This is the fixed shaft of a track roller, and it also ties two side plates together. Distances are from its middle.

- Side plates: inner faces at 74 mm on both sides, one plate 7.94 and the other 9.53 mm thick, with 15.3 mm holes.
- Bearings: two 6204, 20 mm bore and 14 mm wide, outer faces at 45 mm. Their inner rings stand still.
- Collars: 20.2 mm bore, filling the space from each bearing to its plate. Plate, collar and inner ring must be clamped tight together.

The worst load is 9.8 kN across the shaft, shared by the bearings, when the machine mounts a kerb. It works outdoors in mud. We need 1,600 a year. Once the plates are on, a fitter can reach the shaft's ends only from outside them.

Each bearing passes on 4.9 kN, 36 mm from the plate, so the shaft bends with 176 N m. At 20 mm diameter that is 225 MPa, about half the yield of C45 bar.

It is turned from 28.575 mm bright bar. The bar's own surface stays between the bearings as a shoulder, 62 mm long, that spaces the inner rings. The seats are a sliding fit, because these rings stand still.

At each end a 15 mm spigot locates the plate. It reaches 7 mm past the plate's inner face, less than either plate's thickness, so a washer presses on the plate and not on the shaft. The 20 mm part stops 0.5 mm short of the plate for the same reason: the bolt squeezes plate, collar and ring against the shoulder. An M10 thread, 28 mm deep, takes that bolt from outside. Zinc plating keeps off rust, with the seats masked.

The part in FreeCAD (millimetres):

```python
"""Roller shaft."""

import math

import FreeCAD as App
import Part
from FreeCAD import Vector

INSIDE = 148                       # between the side plates
WALL_U = INSIDE / 2
SPIGOT_D = 15
SPIGOT_L = 7
ROLLER_BEARING = (20, 47, 14)
CLIP_U = 45
SHAFT_PLAY = 0.012
ROLLER_SHOULDER_D = 28.575
SHAFT_SHORT = 0.5
BOLT_D, TAP_DRILL, THREAD_DEPTH, DRILL_DEPTH = 10, 8.5, 28, 34  # M10, depths


def tan(degrees):
    return math.tan(math.radians(degrees))


def section(*corners):
    """Half section of a round piece; a corner is (radius, z)."""
    points = [Vector(r, 0, z) for r, z in corners]
    return Part.Face(Part.makePolygon(points + points[:1]))


def both_ends(*corners):
    """The corners of one half of a symmetric section, then their mirror images."""
    return [*corners, *[(r, -z) for r, z in reversed(corners)]]


def tapped_hole(z, way, depth=DRILL_DEPTH, thread=THREAD_DEPTH):
    """Section of a countersunk blind M10 hole that enters at z and runs in the direction way."""
    corners = [(0, 0), (BOLT_D / 2 + 0.5, 0), (BOLT_D / 2, 0.5), (BOLT_D / 2, thread), (TAP_DRILL / 2, thread),
               (TAP_DRILL / 2, depth), (0, depth + TAP_DRILL / 2 * tan(20))]
    return section(*[(r, z + way * h) for r, h in corners])


def shaft_corners(diameter, spigot_d, shoulder_d=None, shoulder_u=None):
    """One half of a bar that stands between the plates, from the middle of its end."""
    end, step = WALL_U + SPIGOT_L, WALL_U - SHAFT_SHORT * bool(shoulder_d)
    corners = [(0, end), (spigot_d / 2 - 0.5, end), (spigot_d / 2, end - 0.5), (spigot_d / 2, step),
               (diameter / 2 - 0.5, step), (diameter / 2, step - 1)]
    return corners + [(diameter / 2, shoulder_u), (shoulder_d / 2, shoulder_u)] if shoulder_d else corners


ROLLER_SHAFT_CORNERS = shaft_corners(ROLLER_BEARING[0] - SHAFT_PLAY, SPIGOT_D, ROLLER_SHOULDER_D, CLIP_U - ROLLER_BEARING[2])

bar = section(*both_ends(*ROLLER_SHAFT_CORNERS)).revolve(Vector(0, 0, 0), Vector(0, 0, 1), 360)
for way in (1, -1):
    hole = tapped_hole(way * (WALL_U + SPIGOT_L), -way)
    bar = bar.cut(hole.revolve(Vector(0, 0, 0), Vector(0, 0, 1), 360))

result = bar
Part.show(result)
```
